The drive screw of a small linear stage needs a fixed end that takes 200 N of thrust in either direction, without end float, in a room at 10 to 35 °C. Your piece holds it.

Take the datum on the screw's axis, in the face toward the carriage, which also stops the carriage. The screw runs in two ball bearings, 6 × 22 × 7. Their inner rings are clamped together through a ring about 0.9 thick, and the pair ends level with the datum face.

Two 12 h6 guide shafts pass right through at ±18.5, level with the axis, and must end up fixed here. The base's top lies 19 below the axis. In line 7.5 behind the datum face, M4 screws come up out of it by 8 mm at ±20, and it has a 3.01 hole and a matching slot, 4 deep, at ±27 for 3 mm dowels.

We build 1,000 stages a year, with one of these in each. There is no budget for casting tools.

Thrust both ways without float means that each bearing needs something solid behind its outer ring. A 1 mm web between the two does it for both: 7 + 1 + 7 gives a block 15 thick. A press fit alone could slacken in the warmth; the web can't. At 200 N it sees 200 / (π × 22 × 1) = 2.9 MPa in shear.

The block is milled from 6061-T6, 60 wide and 36 high. The seats are 21.98, a press fit, and the web's 19 mm hole clears the inner rings. One seat is bored with the shaft holes. The other follows after turning the block over, probed from those holes so that the two line up.

The shaft holes are 12.03, which leaves room for retaining compound, and stand 1.5 mm from the seats. From below come M4 threads, 9.2 deep in holes that end 2.2 short of the shaft holes, and two 2.98 seats, 6.5 deep, for pressed dowels.

The model, in FreeCAD:

```python
"""Bearing block. Origin: on the screw's axis in the carriage-side face. Each face takes a bearing, against the web between them."""

import FreeCAD as App
import Part
from FreeCAD import Vector

WIDTH = 60
AXIS_HEIGHT = 39  # screw and shafts above the floor
DECK = 17  # tops of carriage, block and end plate above the screw
SHAFT_SPACING = 37
LEAD_IN = 0.3  # chamfer at the mouth of seats and threads
PITCH = {3: 0.5, 4: 0.7}
M4 = 4
CELL = 20
BLOCK_SCREW_SPACING = 2 * CELL
DOWEL_SPACING = 54
DOWEL_SEAT = 2.98
DOWEL_SEAT_L = 6.5
DOWEL_DRILL = 2.8
DOWEL_AIR = 1  # drilled on under the reamed length
BEARING_W = 7
BEARING_SEAT = 21.98  # press fit for the outer ring
BEARING_SHOULDER_D = 19  # bears on the outer ring only
BLOCK_T = 15
BLOCK_BELOW = AXIS_HEIGHT - CELL
BLOCK_THREAD_L = 9.2
BLOCK_DRILL_L = 10.8
SHAFT_HOLE_D = 12.03  # in the block, with room for retaining compound
SHAFTS = [(side * SHAFT_SPACING / 2, 0) for side in (-1, 1)]
BLOCK_SCREWS = [side * BLOCK_SCREW_SPACING / 2 for side in (-1, 1)]
DOWELS = [side * DOWEL_SPACING / 2 for side in (-1, 1)]


def facing_back(z):
    """A face at z that looks toward the motor."""
    return App.Placement(Vector(0, 0, z), App.Rotation(Vector(1, 0, 0), 180))


def facing_down(x):
    """A place at x on the underside, halfway through the block's thickness."""
    return App.Placement(Vector(x, -BLOCK_BELOW, -BLOCK_T / 2), App.Rotation(Vector(1, 0, 0), 90))


def seat(d, depth, lead_in=LEAD_IN):
    """The room of a flat-bottomed hole with a chamfered mouth, from z = 0 down."""
    bore = Part.makeCylinder(d / 2, depth - lead_in, Vector(0, 0, -depth))
    mouth = Part.makeCone(d / 2, d / 2 + lead_in, lead_in, Vector(0, 0, -lead_in))
    return bore.fuse(mouth)


def drilled(room, d, depth):
    """The room with a drilled hole on its axis, from z = 0 down."""
    return room.fuse(Part.makeCylinder(d / 2, depth, Vector(0, 0, -depth))).removeSplitter()


def dowel_room(d, depth):
    """The room of a blind reamed hole, with its drilled end, from z = 0 down."""
    return drilled(seat(d, depth), DOWEL_DRILL, depth + DOWEL_AIR)


bearing_seat, shaft_hole = seat(BEARING_SEAT, BEARING_W), seat(SHAFT_HOLE_D, BLOCK_T / 2)
thread = drilled(seat(M4, BLOCK_THREAD_L), M4 - PITCH[M4], BLOCK_DRILL_L)
dowel_seat = dowel_room(DOWEL_SEAT, DOWEL_SEAT_L)

block = Part.makeBox(WIDTH, DECK + BLOCK_BELOW, BLOCK_T, Vector(-WIDTH / 2, -BLOCK_BELOW, -BLOCK_T))
for face in (App.Placement(), facing_back(-BLOCK_T)):
    block = block.cut(bearing_seat.transformed(face.toMatrix()))
    for x, y in SHAFTS:
        block = block.cut(shaft_hole.translated(Vector(x, y, 0)).transformed(face.toMatrix()))
block = block.cut(Part.makeCylinder(BEARING_SHOULDER_D / 2, BLOCK_T, Vector(0, 0, -BLOCK_T)))
for x in BLOCK_SCREWS:
    block = block.cut(thread.transformed(facing_down(x).toMatrix()))
for x in DOWELS:
    block = block.cut(dowel_seat.transformed(facing_down(x).toMatrix()))

result = block.removeSplitter()
Part.show(result)
```
